Background: two forearms of a picking robot are drawn together by a short link. In it, a rod with a head pulls against a coil spring inside a barrel. This part closes the barrel and holds the spring back.

Along the link, from the barrel's shoulder:
- Barrel: 19 outside, with a male thread M18 × 1, 7 long with its 2 mm undercut, beyond the shoulder.
- Spring: 14 outside; its end must rest 13 away.
- Rod: 7 in diameter, sliding out through the middle.
- A fork on the rod has its face 20 away. It comes 1.8 nearer as the forearms bow, and more as the joints wear.
- Spring force 276 N, rising to 370 N in a crash.
- Moves at up to 10 g above open goods and is wiped clean.

Make 600 a year.

The cap is a threaded cup with a hole in its floor. Its length follows from the gaps: 13 to the spring's seat and a floor of 4 make 17. That leaves 3 to the fork, of which bowing takes 1.8 and wear may use part of the rest.

The thread is 9 deep, 2 more than the barrel's, so the cap comes home on the shoulder before the thread runs out. An outside of 23 leaves a wall of 2.5 round the M18 thread. The hole is 7.2 and gives the rod 0.1 all round; the 14 mm spring rests on the floor round it.

The spring's 370 N is little for a thread of this size, so 6061 will do and keeps the moving mass low. The outer end is rounded to 4 and easy to wipe. Everything is drilled, bored and tapped from the mouth, then the end is rounded.

CAD program (build123d, mm):

```python
"""Spring cap."""

from collections import namedtuple
from build123d import *

LEAD = 0.5
CAP_D = 23
CAP_L = 17
BARREL_THREAD = 18
BARREL_THREAD_L = 7
CAP_END = 4
PLUNGER_D = 7
ArcTo = namedtuple("ArcTo", "r z radius")


def outline(points):
    """Half section of a turned piece, clockwise: (r, z), (r, z, chamfer) or ArcTo(r, z, radius)."""
    path = []
    for before, point, after in zip(points[-1:] + points[:-1], points, points[1:] + points[:1]):
        if len(point) == 3 and not isinstance(point, ArcTo):
            corner = Vector(point[:2])
            path += [tuple(corner + (Vector(other[:2]) - corner).normalized() * point[2])[:2] for other in (before, after)]
        else:
            path.append(point)
    return list(zip(path, path[1:] + path[:1]))


def section(points):
    with BuildSketch(Plane.XZ) as sketch:
        with BuildLine():
            for a, b in outline(points):
                RadiusArc(a[:2], b[:2], b.radius) if isinstance(b, ArcTo) else Line(a[:2], b[:2])
        make_face()
    return sketch.sketch


CAP_THREAD_L = BARREL_THREAD_L + 2
SPRING_CAP = [(PLUNGER_D / 2 + 0.1, CAP_L), (CAP_D / 2 - 4, CAP_L), ArcTo(CAP_D / 2, CAP_L - 4, 4), (CAP_D / 2, 0, LEAD), (BARREL_THREAD / 2, 0),
              (BARREL_THREAD / 2, CAP_THREAD_L), (BARREL_THREAD / 2 - 0.5, CAP_THREAD_L), (BARREL_THREAD / 2 - 0.5, CAP_L - CAP_END),
              (PLUNGER_D / 2 + 0.1, CAP_L - CAP_END)]
points = SPRING_CAP

with BuildPart() as part:
    revolve(section(points), Axis.Z)

result = part.part
```
